- Job: turns an encoder's shaft with a motor's shaft, at one fixed angle.
- Datum: the face that rests on the motor shaft's shoulder, and the shaft axis.
- Motor shaft: 12.01 mm stub, from 0 to 9.5 mm. A key 4 mm wide and 8 mm long stands to radius 7.5, starting at 0.5 mm.
- Encoder shaft: 11.98 mm spigot from 10 to 14 mm; its 20 mm collar rests at 14 mm. The collar has a groove 4 mm wide and 2.5 mm deep, from radius 6.5 outward, 90° clockwise from the key as seen from the encoder.
- An M4 bolt along the axis clamps all three together.
- Room: turns inside a 25 mm opening.
- Load: bolt clamping and the drag of two small bearings; 2000 rpm.
- 20,000 a year.

A keyway and a tooth at a fixed angle are slow to machine but come straight out of a powder press, and 20,000 a year justifies the tools. The part is sintered steel, with its bore sized afterwards.

Sintered steel is brittle, so the stub is only 0.01 mm tight: it centres, and the bolt does the holding. The keyway has corners of 0.4 mm radius to avoid starting a crack. It leaves about 2 mm of wall under the 20 mm outside, and runs the full 14 mm so that one straight core rod forms it.

The one bore also centres the encoder's spigot, so both shafts share a single true surface. The tooth is 3.8 mm wide in the 4 mm groove. It starts at radius 7 and is 2 mm high, so it touches neither the groove's floor nor its end, and the faces carry the clamping. One tooth allows only one way of fitting. Chamfers of 0.4 mm lead both shafts in.

The part in build123d (millimetres):

```python
"""Coupling."""

from build123d import *

STUB_D = 12
FEATHER_W = 4
FEATHER_HUB = 1.8
FEATHER_PLAY = 0.04
FEATHER_ANGLE = 90
COUPLING_D, COUPLING_L, TOOTH_B, TOOTH_FROM, TOOTH_H, TOOTH_PLAY = 20, 14, 4, 7, 2, 0.2
COUPLING_KEYWAY_R = 0.4


def outline(corners, plane=Plane.XY):
    """A face through corners (u, v), or (u, v, radius) where they are rounded."""
    with BuildSketch() as face:
        Polygon(*[c[:2] for c in corners], align=None)
        for c in corners:
            if len(c) == 3:
                fillet(face.vertices().sort_by_distance((c[0], c[1], 0))[0], c[2])
    return plane * face.sketch


def section(corners):
    """Half a section for turning about z, from corners (r, z)."""
    return outline(corners, Plane.XZ)


def keyway(bore, corner=0):
    """A hub's way for the parallel key."""
    with BuildSketch() as face:
        with PolarLocations(0, 1, FEATHER_ANGLE):
            Rectangle(bore / 2 + FEATHER_HUB, FEATHER_W + FEATHER_PLAY, align=(Align.MIN, Align.CENTER))
        if corner:
            fillet(face.vertices(), corner)
    return face.sketch


rim, bore = COUPLING_D / 2, STUB_D / 2
with BuildPart() as coupling:
    revolve(section([(bore + 0.4, 0), (rim, 0), (rim, COUPLING_L), (bore + 0.4, COUPLING_L), (bore, COUPLING_L - 0.4), (bore, 0.4)]), Axis.Z)
    with BuildSketch(Plane.XY.offset(COUPLING_L)):
        with Locations((TOOTH_FROM, 0)):
            Rectangle(rim, TOOTH_B - TOOTH_PLAY, align=(Align.MIN, Align.CENTER))
        Circle(rim, mode=Mode.INTERSECT)
    extrude(amount=TOOTH_H)  # the tooth sets the encoder's shaft at a fixed angle to the motor shaft's key
    extrude(keyway(STUB_D, COUPLING_KEYWAY_R), amount=COUPLING_L, mode=Mode.SUBTRACT)

result = coupling.part
```
